Please design the end cover for the swivel joints of a motion rig. It keeps grease in and water and dust out, and carries no load. There are twelve on a rig, so 120 a year.

Measure from the housing's end face, on the joint's axis. The housing has a 62 mm bore, and the bearing's outer ring ends 6 mm inside the face. A 45 mm lock nut and the end of the shaft turn with the joint and reach 9.3 mm out of the face. Four M5 threads, 14 mm deep, lie on a 73 mm circle. The smaller of two housing sizes is 88 mm wide and rises 43 mm above the axis, with 2 mm chamfers round its face; the cover should not stand out beyond its outline.

A round lid with a hollow is quickest turned from a slug. 6061 aluminium, anodised, stands the damp and matches an unloaded job.

The outside is 85 mm, within the housing's 88 mm. A spigot of 61.8 mm centres the cover in the bore. It is only 3 mm long, so it stays 3 mm clear of the bearing's outer ring.

Metal against metal would not keep water out, and the spigot has 0.2 mm of play in the bore. Each cover is therefore fitted with an unbroken 2 mm bead of oil-resistant silicone flange sealant round the foot of the spigot, inside the four screws. Both faces are wiped free of grease first, the screws are tightened while the bead is wet, and it cures before the joint meets water. A cover that has been taken off is cleaned and gets a new bead.

The hollow is 54 mm wide, 4.5 mm clear of the nut all round. It reaches 14 mm beyond the housing's face, nearly 5 mm past the shaft. With 20 mm of height a 6 mm floor remains.

M5 screws of 25 mm sit in counterbores and reach 10.5 mm into the housing. On the 73 mm circle a counterbore would leave only 1.2 mm of rim, so each one is milled open to the outside.

The model, in CadQuery:

```python
"""Housing cover."""

import math
import cadquery as cq

CLEAR = {5: 5.5, 6: 6.6, 8: 9, 10: 11, 12: 13.5, 16: 18}
CBORE = {5: (9.525, 5.5), 6: (11, 6.5), 8: (15, 8.5), 10: (17, 10.5)}  # diameter, depth
LEAD_IN = 0.5
TAPER_OD = 62
COVER_D, COVER_T, COVER_SPIGOT, COVER_ROOM, COVER_ROOM_DEEP, COVER_PCD, COVER_SCREW = 85, 20, 3, 54, 14, 73, 5
COVER_HOLES = [(COVER_PCD / 2 * math.cos(math.radians(a)), COVER_PCD / 2 * math.sin(math.radians(a))) for a in range(45, 360, 90)]
LID_PLAY = 0.2

# fitted with a bead of flange sealant round the foot of its spigot
cover = (
    cq.Workplane("XY")
    .circle(COVER_D / 2)
    .extrude(COVER_T)
    .faces(">Z").edges().chamfer(1)
    .faces("<Z").edges().chamfer(LEAD_IN)
    .faces("<Z").workplane()
    .circle((TAPER_OD - LID_PLAY) / 2)
    .extrude(COVER_SPIGOT)
    .faces("<Z").workplane()
    .hole(COVER_ROOM, COVER_SPIGOT + COVER_ROOM_DEEP)
    .faces("<Z").edges().chamfer(LEAD_IN)
)

top = cq.Workplane("XY", origin=(0, 0, COVER_T))
cover = (
    cover.copyWorkplane(top)
    .pushPoints(COVER_HOLES)
    .cboreHole(CLEAR[COVER_SCREW], *CBORE[COVER_SCREW])
)

# the counterbores open through the rim
cover = (
    cover.copyWorkplane(top)
    .polarArray(COVER_PCD / 2, 45, 360, len(COVER_HOLES))
    .rect(COVER_D - COVER_PCD, CBORE[COVER_SCREW][0], centered=(False, True))
    .cutBlind(-CBORE[COVER_SCREW][1])
)

result = cover
```
